Each mass filter has four parallel round electrodes, and the instrument has two filters, so we need 3,200 electrodes a year. Datum is the filter's axis and its mid-length. Every electrode's inner side must lie 4.2 mm from the axis. It rests outward in vees of 5 mm ceramic pins, whose places will be set to suit its diameter. One M3 screw pulls it into the vees at 44 mm either side of mid-length. The collars that carry the pins are 304 stainless steel and warm up with the electrode. Metal plates, earthed or within 70 V of earth, stand 74 mm either side of mid-length. On one of the two plates, a pair of M3 button heads, 13 mm either side of the axis and in line with two of the electrodes, stands 1.65 mm proud toward them. The electrode carries up to 1.4 kV at 1 MHz, in high vacuum.

Four round rods come close to a true quadrupole field when their radius is about 1.13 times the field radius. With 4.2 mm that gives 4.75 mm, so the rod is 9.5 mm thick. It is 140 mm long, which uses the space between the plates and leaves 4 mm to each at 1.4 kV. Two of the rods have only 2.35 mm to a screw head on one plate; that makes 0.6 kV/mm, which a clean gap in high vacuum holds.

The material is 304 stainless steel, like the collars, so rod and seat grow together. Bar is faced and chamfered 0.5 mm at the ends, tapped in a jig, and then centreless ground, because roundness and straightness shape the field directly. Grinding last also takes off any burr that the tap raised.

The two M3 threads are blind, 5 mm deep. With the drill's point they stop 2.9 mm short of the opposite side, so the surface that faces the ions stays unbroken. Pulling at both vees leaves 26 mm overhanging at each end.

The model, in FreeCAD:

```python
"""Quadrupole rod, along z. The origin is on the rod's own axis at mid-length; the filter's axis lies 8.95 mm away on -x."""

import FreeCAD as App
import Part
from FreeCAD import Vector

LEFT = Vector(-1, 0, 0)
PITCH = {2.5: 0.45, 3: 0.5, 4: 0.7, 5: 0.8, 6: 1, 8: 1.25}


def row(first, pitch, count):
    return [first + pitch * k for k in range(count)]


def pair(centre, spacing):
    return row(centre - spacing / 2, spacing, 2)


def blind_thread(at, way, d, depth):
    """A tapped hole from a point along a direction, with the tap drill's run-out and point."""
    core, floor = (d - PITCH[d]) / 2, depth + 1.5 * PITCH[d] + 0.1
    # The thread starts 1 mm outside the surface for a clean cut
    thread = Part.makeCylinder(d / 2, depth + 1, at - way, way)
    drill = Part.makeCylinder(core, floor, at, way)
    point = Part.makeCone(core, 0, 0.6 * core, at + way * floor, way)
    return thread.multiFuse([drill, point]).removeSplitter()


ROD_D = 9.5
ROD_LENGTH = 140
ROD_THREAD = 5
COLLAR_SPACING = 88

part = Part.makeCylinder(ROD_D / 2, ROD_LENGTH, Vector(0, 0, -ROD_LENGTH / 2))
part = part.makeChamfer(0.5, [e for e in part.Edges if isinstance(e.Curve, Part.Circle)])
for z in pair(0, COLLAR_SPACING):
    part = part.cut(blind_thread(Vector(ROD_D / 2, 0, z), LEFT, 3, ROD_THREAD))

result = part.removeSplitter()
Part.show(result)
```
